- Carries a television of up to 45 kg, with feet up to 850 × 350, on a media cabinet. It is the surface people see first: dark wood, no fastener showing.
- Datum: middle of the frame below, which is 940 wide and 400 deep, plus a 4 mm back sheet. The frame holds it up at both ends, 860 apart, and between them along a front and a rear rail, where the bolts below come through, and on a divider under the middle, where the dowels stand.
- Four M6 bolts rise 13 above the frame, 360 either side and 180 ahead and behind. The front pair stands in round holes; the rear pair can slide 4 forward or back.
- Two 8 mm dowels stand 15 high on the centre line, 48 ahead and behind.
- The wall is 254 behind the middle; a tie in the gap is drawn tight from above. Width limit 1,100.
- People lift the 40 kg cabinet by it: 100 N on each bolt.
- 30 to 65% humidity.
- 3,000 a year.

An edge-glued pine panel with its staves running across the cabinet gives a solid wooden face. At 990 × 430 × 20 it overhangs the frame by 25 at the sides and 20 in front, and covers the back sheet with 6 to spare. That leaves 44 to the wall for reaching the tie.

Taken as held up at its ends alone, without the rails and the divider, and with 450 N at mid-span, the moment is 97,000 N·mm. Across the slots, the weakest section, that is about 3.6 MPa.

Four blind holes, 8 wide and 15 deep, take screw-in M6 inserts, which hold better in pine than a wood screw and can be undone. The panel moves about 4 mm between the bolt rows, all of it rearward. The dowels therefore run in slots 16 long, which allow 4 each way; they are 16 deep and leave 4 of wood above.

The panel comes sanded to thickness. The router bores it, trims it and rounds all edges by 2.

The part in FreeCAD (millimetres):

```python
"""Top. Cut from a panel of pine staves along x, which are edge-glued and sanded flat beforehand."""

import FreeCAD as App
import Part
from FreeCAD import Vector

WIDTH = 990
DEPTH = 430
TOP, OVERHANG = 20, 20  # the top's thickness, and how far it stands out in front
POST = 40
SIDE = 320
EASE = 2
DOWEL = 8
DOWEL_DEPTH = 16
INSERT_HOLE = 8
INSERT_DEPTH = 15
TOP_BOLT_XS = (-360, 360)
TOP_DOWEL_YS = (-48, 48)
SWELL = 4  # the top is fast in front, and slots let it move so far each way at the rear rail and the divider
BOTH = (-1, 1)
INNER_Y = SIDE / 2
POST_Y = INNER_Y + POST / 2
REAR_Y = INNER_Y + POST


def slot(y):
    r = DOWEL / 2
    front, rear = y - SWELL, y + SWELL
    a, b = Vector(r, front, 0), Vector(r, rear, 0)
    c, d = Vector(-r, rear, 0), Vector(-r, front, 0)
    outline = Part.Wire([
        Part.LineSegment(a, b).toShape(),
        Part.Arc(b, Vector(0, rear + r, 0), c).toShape(),
        Part.LineSegment(c, d).toShape(),
        Part.Arc(d, Vector(0, front - r, 0), a).toShape(),
    ])
    return Part.Face(outline).extrude(Vector(0, 0, DOWEL_DEPTH))


panel = Part.makeBox(WIDTH, DEPTH, TOP, Vector(-WIDTH / 2, -REAR_Y - OVERHANG, 0))
panel = panel.makeFillet(EASE, panel.Edges)

holes = [
    Part.makeCylinder(INSERT_HOLE / 2, INSERT_DEPTH, Vector(x, end * POST_Y, 0))
    for x in TOP_BOLT_XS
    for end in BOTH
]
slots = [slot(y) for y in TOP_DOWEL_YS]

result = panel.cut(holes + slots)
Part.show(result)
```
